- Gives a toy puppy's left eye its look: dark when off, a field of bright dots when the lamp behind it is lit.
- It lies in a window of the face. Datum: the eye's centre, with the axis pointing out of the face.
- The window is 18.6 mm across at the datum and opens outward with a bevel of 39° to the axis. On the side away from the nose it has a flat 8.8 mm from the axis.
- The seat is 1 mm deep and follows the curve of the head, an egg 57 mm wide and 52 mm high. It begins 1.25 mm under the head's surface, which leaves room for the visor; on the axis that is 1.7 mm in front of the datum.
- A clear visor closes over it and touches nothing else in the window.
- No load but its own weight and shaking; it must not rattle round or fall inward.
- 200,000 a year.

The window and visor can hold this part by themselves, so it has no fixings. Its edge has the same 39° bevel as the seat, 0.05 mm smaller in radius. It drops in from outside and can't fall through. The flat stops it from turning, which would tilt the rows of dots.

It is a curved dish of dark ABS, 1 mm thick, which fills the seat's depth and stops the lamp's light between the dots. Front and back follow the head's curve, so the visor lies close over it.

The dots are 31 through holes of 1.3 mm, in staggered rows at 2.3 mm pitch. That leaves 1 mm of plastic between neighbours, as much as the wall, so the melt can flow round the pins. The holes run along the eye's axis and draw with the core. A plain border remains round the field.

The model, in build123d:

```python
"""Left eye mask. A dark dish with a field of light dots, shut in between its seat and the visor; z runs along the eye's axis."""

import math
from functools import cache
from build123d import *

HEAD = dict(rows=[(0, 28.6, 0, 52.2, 16)], full=(2.6, 2.3), back=(20, 2.15, 7), front=(26, 2.55, -4))
RECESS = 1.25
EYE_X, EYE_Y, EYE_Z, EYE_R, EYE_TURN, EYE_RISE = 16.4, 30.3, 17.9, 9.3, 33, 19
DOT_D, DOT_PITCH = 1.3, 2.3
EYE_BEVEL, EYE_FLAT, MASK_WALL = 39, 8.8, 1
FAR = 70


def squircle(turn, fullness):
    """The point of a unit superellipse that lies in the direction turn."""
    c, s = math.cos(math.radians(turn)), math.sin(math.radians(turn))
    reach = (abs(c) ** fullness + abs(s) ** fullness) ** (-1 / fullness)
    return reach * c, reach * s


def row_at(rows, place):
    """The sizes between two rows, on curves that never overshoot them."""
    k = sum(row[0] <= place for row in rows)
    if k in (0, len(rows)):
        return rows[max(k - 1, 0)][1:]
    a, b, c, d = (rows[min(max(i, 0), len(rows) - 1)] for i in range(k - 2, k + 2))
    step, sizes = c[0] - b[0], []
    t = (place - b[0]) / step
    for i in range(1, len(a)):
        rate = (c[i] - b[i]) / step
        before, after = ((q[i] - p[i]) / (q[0] - p[0]) if p is not q else rate for p, q in ((a, b), (c, d)))
        start, end = (2 * rate * other / (rate + other) if rate * other > 0 else 0 for other in (before, after))
        sizes.append(b[i] + (c[i] - b[i]) * t * t * (3 - 2 * t) + step * t * (1 - t) * (start * (1 - t) - end * t))
    return sizes


def loop(points):
    return Wire([Edge.make_spline([Vector(p) for p in points], periodic=True, parameters=list(range(len(points) + 1)))])


def egg_sections(form, wall=0):
    """25 sections from tip to tip, of 24 points each; the 13th is the largest."""
    sections = []
    for k in range(25):
        depth, fullness, lift = form["front" if k >= 12 else "back"]
        along, size = squircle(174 - 7 * k, fullness)
        z = along * (depth - wall)
        half, bottom, top, mid = row_at(form["rows"], z)
        points = []
        for turn in range(-90, 270, 15):
            x, y = squircle(turn, form["full"][0 < turn < 180])
            y *= (top - mid if y > 0 else mid - bottom) - wall
            points.append(Vector(size * x * (half - wall), mid + size * y + (1 - size) * lift, z))
        sections.append(points)
    return sections


def egg(form, plane, wall=0):
    return Solid.make_loft([loop(map_to(plane, points)) for points in egg_sections(form, wall)])


def map_to(plane, points):
    return [plane.from_local_coords(p) for p in points]


@cache
def head_form(wall=0):
    return egg(HEAD, Plane.XY, wall)


def block(x0, x1, y0, y1, z0, z1):
    return Solid.make_box(abs(x1 - x0), abs(y1 - y0), abs(z1 - z0), Plane((min(x0, x1), min(y0, y1), min(z0, z1))))


def eye_axis(side):
    return Pos(side * EYE_X, EYE_Y, EYE_Z) * Rot(-EYE_RISE, side * EYE_TURN, 0)


def eye_cone(side, grow=0):
    """The bevelled seat of an eye mask about its own axis; a flat on the outer side keeps the mask from turning."""
    slope, back, front = math.tan(math.radians(EYE_BEVEL)), 5, 5
    cone = Solid.make_cone(EYE_R + grow - back * slope, EYE_R + grow + front * slope, back + front, Plane.XY.offset(-back))
    return cone - block(side * (EYE_FLAT + grow), side * FAR, -FAR, FAR, -FAR, FAR)


into_eye = eye_axis(1).inverse()
with BuildPart() as mask:
    add(eye_cone(1, -0.05))
    add(into_eye * head_form(RECESS), mode=Mode.INTERSECT)
    add(into_eye * head_form(RECESS + MASK_WALL), mode=Mode.SUBTRACT)
    with BuildSketch():
        dots = [(DOT_PITCH * i * math.sqrt(3) / 2, DOT_PITCH * (j + i % 2 / 2)) for i in range(-3, 4) for j in range(-4, 4)]
        with Locations([dot for dot in dots if math.hypot(*dot) < EYE_R - DOT_PITCH - 0.3]):
            Circle(DOT_D / 2)
    extrude(amount=5, both=True, mode=Mode.SUBTRACT)

result = mask.part
```
